A toy robot's arm turns on a 9 mm peg that passes through a 9.3 mm hole in the body. The piece wanted here sits inside the body, keeps the peg from pulling out, turns with it and squeezes a rubber friction ring. Datum: the peg's inner end. The body's inner face is 1.6 mm outward from it, and the ring, 9 mm bore and 2 mm cord, lies in that space.

The peg's end has a pocket 6.16 x 4.76 mm with 1 mm corners, 4.6 mm deep, and a 2.2 mm screw with a 4.2 mm head runs along its axis into the arm. Friction puts about 0.08 N m on the piece. A 70 N pull on the hand tips the arm with 3.1 N m for ten seconds; the arm's dome then pivots on the body 10 mm from the axis. The toy is used indoors, and we need 200,000 a year.

The piece needs a broad face for the ring and a key that can't turn in the peg. I mould both in one acetal part: it slides well if tipping brings it against the body.

- **Disc:** 14 mm across, because the ring measures 9 + 2 × 2 = 13 mm over its cord. It seats on the peg's end, so the 2 mm cord is always squeezed to 1.6 mm, however hard the screw is driven.
- **Thickness:** 3 mm. Tipping loads one side of the disc with about 3.1 N m / 15.8 mm = 196 N. This pulls the disc away from the peg's end, so only the screw's head holds it, and it bends beside the key, 2.3 mm from the axis. There the lever is 5.8 - 2.3 = 3.5 mm and the disc 13.2 mm wide. A 2.2 mm disc would bear 196 × 3.5 / (13.2 × 2.2² / 6) = 64 MPa, and acetal yields at about 65 MPa. At 3 mm the stress is 196 × 3.5 / (13.2 × 3² / 6) = 35 MPa, or about 37 MPa with the edge of the screw's recess, which just crosses that line; this needs a pull test.
- **Recess:** 4.8 mm across and 0.8 mm deep, in the disc's back. The screw's head sits in it, 2.2 mm from the peg's end, so the thicker disc takes nothing from the screw's grip in the arm.
- **Key:** 6 x 4.6 mm and 4.4 mm long. It ends 0.2 mm short of the pocket's floor, so it can't hold the disc off the peg.

A 2.4 mm hole clears the screw. The injection mould parts at the disc's back, away from the ring.

The model, in FreeCAD:

```python
"""Shoulder retainer. x points outward along the peg, from the floor of its pocket; the peg's inner end is at x = -4.6."""

import math
import FreeCAD as App
import Part
from FreeCAD import Vector

RIB_DRAFT = 0.6
SCREW_HOLE = 2.4
RING_GAP = 1.6
SHOULDER_X = 43.2
PEG_SEAT_X = 40.2
PEG_KEY = (6, 4.6)
RETAINER_D, RETAINER_T = 14, 3
RECESS_D, RECESS_H = 4.8, 0.8  # for the screw's head
X = Vector(1, 0, 0)


def tan(degrees):
    return math.tan(math.radians(degrees))


def panel(w, h, radius, z):
    """A wire around a rectangle with round corners, centred on the z axis."""
    u, v = w / 2 - radius, h / 2 - radius
    corners = [
        Part.makeCircle(radius, Vector(x, y, z), Vector(0, 0, 1), a, a + 90)
        for x, y, a in ((u, v, 0), (-u, v, 90), (-u, -v, 180), (u, -v, 270))
    ]
    edges = []
    for i, corner in enumerate(corners):
        following = corners[(i + 1) % 4]
        start = corner.valueAt(corner.LastParameter)
        end = following.valueAt(following.FirstParameter)
        edges += [corner, Part.makeLine(start, end)]
    return Part.Wire(edges)


def prism(w, h, radius, start, end, draft):
    """The outline, full size at start, drawn along x to end; its sides lean in by the draft."""
    inset = abs(end - start) * tan(draft)
    solid = Part.makeLoft(
        [panel(w, h, radius, start), panel(w - 2 * inset, h - 2 * inset, radius - inset, end)],
        True,
        True,
    )
    # x, y, z of the outline become y, z, x of the part
    solid.Placement = App.Placement(Vector(0, 0, 0), App.Rotation(Vector(1, 1, 1), 120))
    return solid


PEG_L = SHOULDER_X - PEG_SEAT_X + RING_GAP


def make_shoulder_retainer():
    w, h = PEG_KEY
    back = -PEG_L - RETAINER_T
    base = Vector(back, 0, 0)
    retainer = Part.makeCylinder(RETAINER_D / 2, RETAINER_T, base, X)
    retainer = retainer.fuse(prism(w, h, 1, -PEG_L, -0.2, RIB_DRAFT)).removeSplitter()
    hole = Part.makeCylinder(SCREW_HOLE / 2, -back, base, X)
    recess = Part.makeCone(RECESS_D / 2 + RECESS_H * tan(RIB_DRAFT), RECESS_D / 2, RECESS_H, base, X)
    return retainer.cut(hole).cut(recess).removeSplitter()


result = make_shoulder_retainer()
Part.show(result)
```
